A wire guard covers the air intake of an orchard sprayer's fan. This part is the guard's foot, by which it is held on a thin plastic cowl.

- The guard ends in a sheet collar of 764 mm outside and 760 mm inside diameter, which is joined to the foot all round.
- Eight M10 screws on an 800 mm circle, with 20 mm washers, pass through foot and cowl into a steel ring behind.
- The cowl's flat face ends 427 mm below the fan's axis.
- The cowl is 3 mm of ASA, with 12 mm holes for the screws; these have a locking patch.
- Air must enter freely inside the collar.
- The clamping force must not crush or crack the plastic.
- It faces rain, leaves and the odd knock from a branch; 100 a year.

Sparing the plastic is the main task, so the foot is a full ring, which bears on the cowl all round, and not eight tabs. With an outside diameter of 836 mm it leaves 8 mm beyond each washer, and stays 9 mm inside the edge of the cowl's flat.

The ring alone does not save the plastic under a screw: 2 mm of sheet widens the washer's 20 mm to only about 24 mm. Less the cowl's 12 mm hole, that is 340 mm². An M10 screw tightened as in steel pulls about 18 kN, which makes 53 MPa and crushes ASA. The screws must therefore be tightened to only 8 N m above the drag of their locking patch: about 4 kN each, or 12 MPa.

The bore is 752 mm. The collar therefore stands wholly on the ring, with 4 mm of sheet inside it for the weld, and only a narrow rim reaches into the air. Between collar and washers 8 mm stay free.

Eight plain 11 mm holes match the screws. The ring is laser cut from 2 mm DC01, which welds well to a thin collar and needs no bend. The collar stiffens it once they are joined. Its edges are broken by 0.3 mm, for the coat and for the hands that fit it.

CAD program (CadQuery, mm):

```python
"""Guard flange."""

import cadquery as cq

GUARD_D = 764
GUARD_FLANGE_D = 836
GUARD_PCD = 800
GUARD_SCREWS = 8
GUARD_T = 2
EDGE_BREAK = 0.3  # on both faces of sheet that is too large to tumble; the screw holes lie under a head
CLEAR = {3: 3.4, 4: 4.5, 5: 5.5, 6: 6.6, 8: 9, 10: 11, 12: 13.5, 16: 17.5, 20: 22}

result = (
    cq.Workplane("XY")
    .circle(GUARD_FLANGE_D / 2)
    .circle((GUARD_D - 12) / 2)
    .extrude(GUARD_T)
    .edges("%CIRCLE")
    .chamfer(EDGE_BREAK)
    .faces(">Z")
    .workplane(origin=(0, 0, GUARD_T))
    .polarArray(GUARD_PCD / 2, 0, 360, GUARD_SCREWS)
    .hole(CLEAR[10])
)
```
